The thumb of a prosthetic hand is swung by hand and must lock in three places. Design the catch. Datum: the swivel axis, x and y across it, in mm.

The thumb's block is a 7.5 radius hub with straight-sided notches, 2 wide, floors at radius 5.2. The locked notch points 64° from x toward y. Your part turns on a 2 mm pin, 0.01 oversize, at (−7.4, 11.2) in a slot 5.2 high. The slot's wall is at y 8.9 and ends at x −13.5. A spring, 3 across and 4 long when fitted, stands on that wall at x −11.6 and pushes toward +y. A motor limits the room at y 16.

The wearer frees the thumb by pressing toward −y, outside the hand's skin at about x −14; 14° of movement is available. It holds 1.5 N m either way and must not lift itself out. Sweat reaches it. 200 a year.

At a radius of 6.8 mm on the notch's flank, 1.5 N m is 220 N. The given pin lies on the line of that force, so the load pulls or pushes straight through it and can't lift the tooth.

The tooth is 1.92 mm wide, which leaves 0.08 mm in the notch. It hangs from a hook that passes over the hub. The hook is 3.5 mm deep at its thinnest and 5 mm thick, with a hollow of 1.6 mm radius behind the tooth. The middle of that section lies 3.8 mm off the load's line, so bending and pull give about 93 MPa, and about 140 at the hollow's surface. Plain steel would bear that; knocks and wear call for 42CrMo4, quenched and tempered to 30 HRC and nickel-plated against sweat. It yields at about 750 MPa, so the hook bears more than four times its load.

On the other side of the pin a tail runs out through the skin as a rounded tab. Pressed, it lands on the slot's wall after 14°. A 3.2 mm pocket keeps the spring in place.

The profile is milled from above and the pin's hole reamed in the same set-up, then the underside is faced. The spring's pocket, 3 mm deep, is milled into the tail's edge in a third set-up.

Nickel 0.01 mm thick narrows the hole by 0.02 mm, which is all the play that the pin has. So the hole is reamed to 2.05 mm and the tooth milled to 1.90, and plating brings them to the model's 2.03 and 1.92.

The model, in CadQuery:

```python
"""Lock pawl. Its tab, pressed toward the palm, lifts the tooth and frees the swivel"""

import math
import cadquery as cq

PLAY = 0.03  # the pin's hole is this much over the pin's nominal size
LINK_PIN = 2
PIN_HOLE = LINK_PIN + PLAY
BLOCK_R = 7.5
LOCK_WAY, LOCK_R, LOCK_ARM, LOCK_LIFT = 64, 6.8, 11.5, 14
NOTCH_FLOOR = 5.2
TOOTH_W = 1.92
PAWL_T = 5
PAWL_EYE = 2.1
PAWL_TAB = 8.3
PAWL_ROOT_R, PAWL_NECK, PAWL_HEAD_R = 1.6, 3.9, 3  # the hollow behind the tooth, the hook's depth over it measured along the tooth, and the hook's outer corner
WING_END = -13.5
WING_FLOOR = 8.9
SPRING_X = -11.6
SPRING_D = 3
SPRING_L = 4


def turned(point, angle):
    """A point (x, y) turned counter-clockwise about the origin by that angle."""
    c, s = math.cos(math.radians(angle)), math.sin(math.radians(angle))
    return (point[0] * c - point[1] * s, point[0] * s + point[1] * c)


def plus(a, b):
    return (a[0] + b[0], a[1] + b[1])


def belt(*wheels):
    """A closed wire drawn counter-clockwise round circles (u, v, radius); a negative radius is a hollow."""
    runs = []
    for k, (u, v, r) in enumerate(wheels):
        u0, v0, r0 = wheels[k - 1]
        span = math.hypot(u - u0, v - v0)
        out = math.degrees(math.atan2(v - v0, u - u0) - math.acos((r0 - r) / span))
        runs.append((plus((u0, v0), turned((r0, 0), out)), plus((u, v), turned((r, 0), out)), out))
    wire = cq.Workplane("XY").moveTo(*runs[0][0])
    for k, (start, end, out) in enumerate(runs):
        u, v, r = wheels[k]
        following = runs[(k + 1) % len(runs)]
        sweep = (following[2] - out) % 360 if r > 0 else -((out - following[2]) % 360)
        middle = plus((u, v), turned((r, 0), out + sweep / 2))
        wire = wire.lineTo(*end).threePointArc(middle, following[0])
    return wire.close()


def on_tooth(out, aside):
    """A place that lies out along the locked notch, and aside toward the pawl's pivot."""
    return turned((out, aside), LOCK_WAY)


PAWL_PIN = on_tooth(LOCK_R, LOCK_ARM)
TAIL_SLOPE = LOCK_LIFT - math.degrees((PAWL_PIN[1] - WING_FLOOR - PAWL_EYE) / (PAWL_PIN[0] - WING_END))  # the pressed tail lands on the end of the slot's wall

half, root, head, tab_r = TOOTH_W / 2, PAWL_ROOT_R, PAWL_HEAD_R, 1.6
tab = plus(PAWL_PIN, turned((-PAWL_TAB, tab_r - PAWL_EYE), -TAIL_SLOPE))

spring_pocket = (
    cq.Workplane("XZ", origin=(SPRING_X, WING_FLOOR, PAWL_T / 2))
    .circle((SPRING_D + 0.2) / 2)
    .extrude(-SPRING_L)
)

pawl = (
    belt(
        (*tab, tab_r),
        (*PAWL_PIN, PAWL_EYE),
        (*on_tooth(BLOCK_R, half + root), -root),
        (*on_tooth(NOTCH_FLOOR + half, 0), half),
        (*on_tooth(BLOCK_R + root + PAWL_NECK - head, head - half), head),
    )
    .extrude(PAWL_T)
    .moveTo(*PAWL_PIN)
    .circle(PIN_HOLE / 2)
    .cutThruAll()
    .cut(spring_pocket)
)

result = pawl
```
